- Warms a microplate from below and catches a spilt one: 57 ml.
- Datum: middle of a row of eight beams, on the deck's top; x right, y rear, z up, in mm.
- Supports: four ceramic spacers, 20 high, over M3 threads at x = ±43, y = -104 and 136.
- Beams: 9 apart along x. Their lenses, 6 wide, dome up to z = 20.1.
- Window: silica, 78 x 14 x 1, bonded over the beams.
- Heater foil: 92 x 224, centred at y = 16, bonded underneath; 30 W, up to 65 °C.
- Drain tube: 8 outside, at (0, -102.5), down through the deck.
- The carrier passes above, its lowest face at z = 27.5 and its right edge at up to x = 55.4. The plate sweeps from y = -116 to 135.
- Room: x = -52 to 55; front wall at y = -114.5.
- Spills are water-based or 70% ethanol.
- Volume: 600 a year.

Heat has to spread evenly and 57 ml has to be held, in the 7.5 mm between spacers and carrier. A 6 mm aluminium plate does both and leaves 1.5 mm under the carrier. It conducts well, and anodising protects it from spills.

The basin is milled 3 mm deep inside a 2 mm rim. Its 225 cm² hold about 66 ml beside the window. Corner radii of 30 mm keep the four screws outside the basin, so they can't leak. Their heads are sunk 3 mm, level with the rim; standing on top they would hit the carrier.

A 72 x 8 mm slot passes the beams and clears the lens domes. The window overlaps it by 3 mm all round, and the sealant runs round its rim. The drain tube is glued in near the front.

Liquid can still miss it: in reading, the plate's front edge stands up to 7.6 mm ahead of the basin, and the carrier overhangs the tray's right side by up to 6.4 mm.

The part in CadQuery (millimetres):

```python
"""Heater tray, in the reader's coordinates.

The brief's datum lies at (READ_X, READ_Y, DECK) = (-40.36, 116, 109.5); the axes point the same way.
"""

import cadquery as cq

M3_FREE = 3.4
COUNTERBORE = 6

FOOT_H = 10
NEST_X = -37.5
NEST_FRONT = -121.3
NEST_W = 86.2
LEDGE_Z = 146.5
PLATE_W = 85.48
PLATE_L = 127.76
PLATE = cq.Vector(NEST_X + (PLATE_W - NEST_W) / 2, NEST_FRONT + PLATE_L / 2, LEDGE_Z)
SHIFT = (-6, 1)
DECK = 109.5
LONG_SPACER = 20
READ_X = PLATE.x + sum(SHIFT) / 2
READ_Y = 116
HEATER_Y = 132
HEATER_L = 252
TRAY_W = 98
TRAY_T = 6
BASIN_DEPTH = 3
TRAY_RIM = 2
TRAY_Z = DECK + LONG_SPACER
BASIN_Z = DECK + LONG_SPACER + TRAY_T - BASIN_DEPTH
BEAM_SLOT = (72, 8)
DRAIN = cq.Vector(READ_X, 13.5, FOOT_H - 4)
DRAIN_D = 8


def rounded_block(origin, width, length, height, r):
    """A block standing on its origin, with rounded upright edges."""
    return (
        cq.Workplane("XY", origin=origin)
        .rect(width, length)
        .extrude(height)
        .edges("|Z")
        .fillet(r)
    )


def tray_blank():
    blank = rounded_block((READ_X, HEATER_Y, TRAY_Z), TRAY_W, HEATER_L, TRAY_T, 3)
    slot = rounded_block((READ_X, READ_Y, TRAY_Z), *BEAM_SLOT, TRAY_T, 3)
    return blank.cut(slot)


basin = rounded_block(
    (READ_X, HEATER_Y, BASIN_Z),
    TRAY_W - 2 * TRAY_RIM,
    HEATER_L - 2 * TRAY_RIM,
    BASIN_DEPTH,
    30,
)

tray = (
    tray_blank()
    .cut(basin)
    .copyWorkplane(cq.Workplane("XY", origin=(READ_X, HEATER_Y, TRAY_Z + TRAY_T)))
    .rarray(TRAY_W - 12, HEATER_L - 12, 2, 2)
    .cboreHole(M3_FREE, COUNTERBORE, BASIN_DEPTH)
    .copyWorkplane(cq.Workplane("XY", origin=(DRAIN.x, DRAIN.y, TRAY_Z + TRAY_T)))
    .hole(DRAIN_D + 0.1)
)

result = tray
```
